A camera head turns about a vertical axis on a fixed gear. Design the shaft that joins the head to its bearings and lets the cable through.

Datum: top face of the upper bearing, z up.
- Two 15 × 24 × 5 ball bearings in the gear, from z 0 to -5 and from -15 to -20. Their inner rings are 17.9 across.
- The head's floor, 2.5 thick, lies at z 5. It has a 15 mm centre hole and four M3 screws, 6 long, from above on a 24 circle.
- Head and gear axes must agree closely, since a pinion in the head meshes with the gear.
- Fixed screw heads stand 1.7 high on the gear, from 18.1 mm off the axis outward.
- Cable 6 mm thick, in a liner 10 outside; it twists half a turn each way.
- Head 1.2 kg, tilting moment about 1 N m.
- The head must lift off again, released from below.
- Outdoors. 25 a year.

The load is light: 1 N m over bearings 15 mm apart is 67 N. Truth of running decides the shape. The 15 mm journal, its shoulder, the groove, the 10 mm bore and, behind the flange before parting off, the pilot for the head are turned in one chucking from stainless 303, which needs no coating on its seats.

A step 17.5 mm across and 0.5 high rests on the upper inner ring alone and holds the flange off the outer ring. The flange is 32 mm across, so it passes the gear's screw heads by 2 mm. Its 4.5 mm thickness puts the head's floor at z 5 and gives the M3 screws 3.5 mm of thread.

Above it, a 14.97 mm pilot, 3 mm high, centres the floor, so the gears need no setting. Below the lower bearing a 14.3 mm groove takes a circlip; without it the shaft slides out upward for service. The wall there is still 2.15 mm. The bore takes the cable's liner.

The model, in build123d:

```python
"""Spindle. Hollow for the loom; z = 0 rests on the upper bearing."""

import math
from build123d import *

LEAD_IN = 0.5
PILOT_PLAY = 0.03  # of the pilot in the reamed hole of the head's floor
PAN_BEARING = (15, 24, 5, 17.9)  # 6802
PAN_RIB = (22, 10)
SPINDLE_BORE, SPINDLE_FLANGE, SPINDLE_STEP, SPINDLE_PILOT, SPINDLE_PCD = 10, (32, 4.5), (17.5, 0.5), 3, 24
SPINDLE_CLIP = (14.3, 2.2, 3.6)
CLIP_GROOVE = 1.1
SPINDLE_SEAT = 2 * PAN_BEARING[2] + PAN_RIB[1]
FOOT = (Align.CENTER, Align.CENTER, Align.MIN)


def ring_of(diameter, count, start=0):
    angles = [math.radians(start + 360 * k / count) for k in range(count)]
    return [(diameter / 2 * math.cos(a), diameter / 2 * math.sin(a)) for a in angles]


def bore(places, diameter, depth):
    """Cuts holes along -z of each place."""
    hole = Solid.make_cylinder(diameter / 2, depth, Plane.XY.offset(-depth))
    add([hole.moved(place) for place in places], mode=Mode.SUBTRACT)


def turned(points):
    """Revolves a profile of (radius, z) about z."""
    revolve(Plane.XZ * Face(Wire.make_polygon(points)), Axis.Z)


def at(frames, points, z=0):
    """Each of the points in each of the frames."""
    return [frame * Pos(x, y, z) for frame in frames for x, y in points]


ORIGIN = [Location()]
SPINDLE_HOLES = ring_of(SPINDLE_PCD, 4, 45)


def spacer(inside, outside, length):
    with BuildPart() as tube:
        Cylinder(outside / 2, length, align=FOOT)
        Hole(inside / 2)
    return tube.part


def clip_grooves(heights, diameter):
    """Cuts DIN 471 grooves into a shaft along z."""
    ring = spacer(diameter, 2 * diameter, CLIP_GROOVE)
    add([Pos(0, 0, z - CLIP_GROOVE / 2) * ring for z in heights], mode=Mode.SUBTRACT)


c, r, (step, rise), (flange, thick) = LEAD_IN, PAN_BEARING[0] / 2, SPINDLE_STEP, SPINDLE_FLANGE
low, top, pilot = -SPINDLE_SEAT - CLIP_GROOVE - 2, rise + thick + SPINDLE_PILOT, r - PILOT_PLAY / 2
with BuildPart() as spindle:
    turned([(SPINDLE_BORE / 2, low), (r - c, low), (r, low + c), (r, 0), (step / 2, 0), (step / 2, rise), (flange / 2, rise), (flange / 2, rise + thick),
            (pilot, rise + thick), (pilot, top - c), (pilot - c, top), (SPINDLE_BORE / 2, top)])
    clip_grooves([-SPINDLE_SEAT - CLIP_GROOVE / 2], SPINDLE_CLIP[0])
    bore(at(ORIGIN, SPINDLE_HOLES, rise + thick), 3, thick)

result = spindle.part
```
